The shaft of a servo motor, 1,500 a year. Datum: the mounting face, rearward positive.

- Pulley: 24 mm bore, 16 mm long, key 8 x 7 x 14 centred at -16 mm. The shaft ends at -25 mm. The pulley must not reach the motor's pilot at -6 mm.
- Lip seal for a 25 mm shaft, lip at -3.7 mm, oil splash outside.
- Front bearing: 25 mm bore, 4 to 16 mm, inner ring 32 mm across, pushed on from the front; a 1.2 mm circlip in front of it.
- Rotor: two hubs, 24 mm bore and 35 mm long, from 44 to 114 mm, between 3 mm plates. Their keyways, 3.1 mm wide and 1.7 mm deep, sit 5° either side of the key's line.
- Rear bearing: 15 mm bore, 137 to 148 mm.
- Magnet hub: 12 mm bore, 163.5 to 173.5 mm; M3 set screw at 170.7 mm, on the key's line.
- Encoder coupling: 8 mm bore, 194 to 201 mm.
- Loads: 245 N sideways at -16 mm, 4.1 N m, 4,000 rpm.

The pulley sets the diameter, not strength: at the circlip groove, 23.9 mm across, 245 N x 20 mm gives only 4 MPa. So plain C45 serves, turned, with its seats ground between centres and the seal's track hardened.

The track is 24.9 mm, ground to +0/-0.02 mm. The front bearing clears it by 0.09 mm and passes over without scratching it, and the cone from 24 up to 24.9 mm stops a pulley at about -8.5 mm, before the pilot. A track of 24.8 mm would give the bearing more room, but a seal for a 25 mm shaft wants an h11 track, 24.87 to 25 mm: it would be at least 0.07 mm too small, and the lip might let oil past.

A 30 mm collar from 16 to 41 mm gives two shoulders. The front bearing seats on its front, the rotor's plate on its rear. It stays inside the 32 mm inner ring. Behind it the diameters only fall: 24.04, 20, 15.01, 14.5, 12 and 8 mm, so everything slides on from the rear. The rotor seat's extra 0.04 mm is for a shrink fit.

Grooves at the ground shoulders let the wheel run out. Keyway and set-screw flat are milled in line, and two 3 mm dowel holes, 5° to either side, clock the hubs.

The part in FreeCAD (millimetres):

```python
"""Shaft."""

import math
import FreeCAD as App
import Part
from FreeCAD import Vector

LEAD_IN = 0.5
PRESS = 0.04
BEARING_PRESS = 0.01
KEY_PRESS = 0.03
JIG_DRILL_POINT = 118
DOWEL_D = 3
DOWEL_L = 6
DOWEL_DRILL = 2.8
DATUM_ANGLE = 270  # the line of the key and the set screw's flat
PILOT_H = 6
FRONT_BORE, FRONT_W = 25, 12  # 6005
FRONT_BEARING_Z = 4
RETAINER_Z = FRONT_BEARING_Z + FRONT_W
SHEET_T = 0.5
SHEETS = 140
STACK_Z = 44
STACK_L = SHEETS * SHEET_T
SLOTS = 18
SLOT_PITCH = 360 / SLOTS
MAGNET_RINGS = 2
MAGNET_SKEW = SLOT_PITCH / MAGNET_RINGS
HUB_BORE = 24
END_PLATE_T = 3
HUB_L = STACK_L / MAGNET_RINGS
HUB_PIN_AT = 30
HUB_PIN_PROUD = 1.5
HUB_PLACES = [(STACK_Z + ring * HUB_L, DATUM_ANGLE + (ring - 0.5) * MAGNET_SKEW) for ring in range(MAGNET_RINGS)]
ROTOR_Z, ROTOR_L = STACK_Z - END_PLATE_T, STACK_L + 2 * END_PLATE_T
REAR_BORE, REAR_W = 15, 11  # 6202
REAR_BEARING_Z = 137
RING_MAGNET_Z = 163.5
MAGNET_HUB_BORE = 12
SET_SCREW_AT = 7.2
SHAFT_FLAT_R, SHAFT_FLAT_L = 5.2, 7  # under the set screw
COUPLING_BORES = (8, 6)
COUPLING_Z = 194
SHAFT_D, SHAFT_OUT = 24, 25
TRACK_D, TRACK_PROUD, CLIP_LAND = 24.9, 1, 1.7  # the seal's track, ground to +0/-0.02 to stay within h11 for 25; the bearing passes clear over it, and its cone stops a hub short of the pilot
KEY_W, KEY_H, KEY_L, KEY_DEPTH, KEY_Z = 8, 7, 14, 4, -16  # DIN 6885 A
KEYWAY_L, KEYWAY_W = KEY_L + 0.2, KEY_W - KEY_PRESS
CLIP_GROOVE_D = 23.9
GROOVE_W = 1.3
UNDERCUT = 0.25
CENTRE_D = 3.5
CONE_L = 1.5
SHAFT_STEPS = [(SHAFT_D, -PILOT_H - TRACK_PROUD), (TRACK_D, FRONT_BEARING_Z - GROOVE_W - CLIP_LAND), (FRONT_BORE + BEARING_PRESS, RETAINER_Z), (30, ROTOR_Z),
               (HUB_BORE + PRESS, ROTOR_Z + ROTOR_L + 1), (20, REAR_BEARING_Z), (REAR_BORE + BEARING_PRESS, REAR_BEARING_Z + REAR_W + 1), (14.5, RING_MAGNET_Z),
               (MAGNET_HUB_BORE - 0.02, COUPLING_Z - 1), (COUPLING_BORES[0] - 0.01, COUPLING_Z + 8)]
SHAFT_GROOVES = [(CLIP_GROOVE_D, FRONT_BEARING_Z - GROOVE_W), (FRONT_BORE - 2 * UNDERCUT, RETAINER_Z - GROOVE_W),  # diameter, front flank
                 (HUB_BORE - 2 * UNDERCUT, ROTOR_Z), (REAR_BORE - 2 * UNDERCUT, REAR_BEARING_Z)]


def tan(degrees):
    return math.tan(math.radians(degrees))


def polar(r, angle):
    return r * math.cos(math.radians(angle)), r * math.sin(math.radians(angle))


def half_section(points):
    """The (radius, z) outline of a round piece, to be revolved about z."""
    corners = [Vector(r, 0, z) for r, z in points]
    return Part.Face(Part.makePolygon(corners + corners[:1]))


def turned(points):
    return half_section(points).revolve(Vector(0, 0, 0), Vector(0, 0, 1), 360)


def dowel_hole(depth):
    """What drill and reamer take out of a blind hole whose mouth is at the origin; the pin stops on the reamer's step."""
    r, core, drilled = DOWEL_D / 2, DOWEL_DRILL / 2, depth + LEAD_IN
    return turned([(0, 0), (r, 0), (r, -depth), (core, -depth), (core, -drilled), (0, -drilled - core / tan(JIG_DRILL_POINT / 2))])


def radial(z, angle, r):
    """On a round face at that radius, with z pointing outward."""
    return App.Placement(Vector(*polar(r, angle), z), App.Rotation(Vector(0, 0, 1), Vector(*polar(1, angle), 0)))


def shaft_outline():
    """From the output end to the encoder's. A low step is a cone, the others have a chamfer."""
    radii = [d / 2 for d, _ in SHAFT_STEPS]
    c = LEAD_IN
    points = [(radii[0] - c, -SHAFT_OUT), (radii[0], c - SHAFT_OUT)]
    for k, (_, z) in enumerate(SHAFT_STEPS[:-1]):
        here, there = radii[k], radii[k + 1]
        if abs(there - here) < 0.9:
            points += [(here, z - CONE_L), (there, z)] if there > here else [(here, z), (there, z + CONE_L)]
        elif there > here:
            points += [(here, z), (there - c, z), (there, z + c)]
        else:
            points += [(here, z - c), (here - c, z), (there, z)]
    end = SHAFT_STEPS[-1][1]
    return points + [(radii[-1], end - c), (radii[-1] - c, end)]


def keyway():
    y, r = KEY_DEPTH - SHAFT_D / 2, KEYWAY_W / 2
    low, high = KEY_Z - KEYWAY_L / 2 + r, KEY_Z + KEYWAY_L / 2 - r
    a, b, c, d = Vector(-r, y, low), Vector(-r, y, high), Vector(r, y, high), Vector(r, y, low)
    slot = Part.Wire([
        Part.LineSegment(a, b).toShape(),
        Part.Arc(b, Vector(0, y, high + r), c).toShape(),
        Part.LineSegment(c, d).toShape(),
        Part.Arc(d, Vector(0, y, low - r), a).toShape(),
    ])
    return Part.Face(slot).extrude(Vector(0, -KEY_H, 0))


end, centre = SHAFT_STEPS[-1][1], CENTRE_D / 2 / tan(30)
shaft = turned([(0, centre - SHAFT_OUT), (CENTRE_D / 2, -SHAFT_OUT), *shaft_outline(), (CENTRE_D / 2, end), (0, end - centre)])
for d, z in SHAFT_GROOVES:
    shaft = shaft.cut(turned([(d / 2, z), (FRONT_BORE, z), (FRONT_BORE, z + GROOVE_W), (d / 2, z + GROOVE_W)]))
shaft = shaft.cut(keyway())
shaft = shaft.cut(Part.makeBox(MAGNET_HUB_BORE, MAGNET_HUB_BORE, SHAFT_FLAT_L,
                               Vector(-MAGNET_HUB_BORE / 2, -SHAFT_FLAT_R - MAGNET_HUB_BORE, RING_MAGNET_Z + SET_SCREW_AT - SHAFT_FLAT_L / 2)))
for z, angle in HUB_PLACES:
    place = radial(z + HUB_PIN_AT, angle, (HUB_BORE + PRESS) / 2)
    shaft = shaft.cut(dowel_hole(DOWEL_L - HUB_PIN_PROUD).transformed(place.toMatrix()))

result = shaft.removeSplitter()
Part.show(result)
```
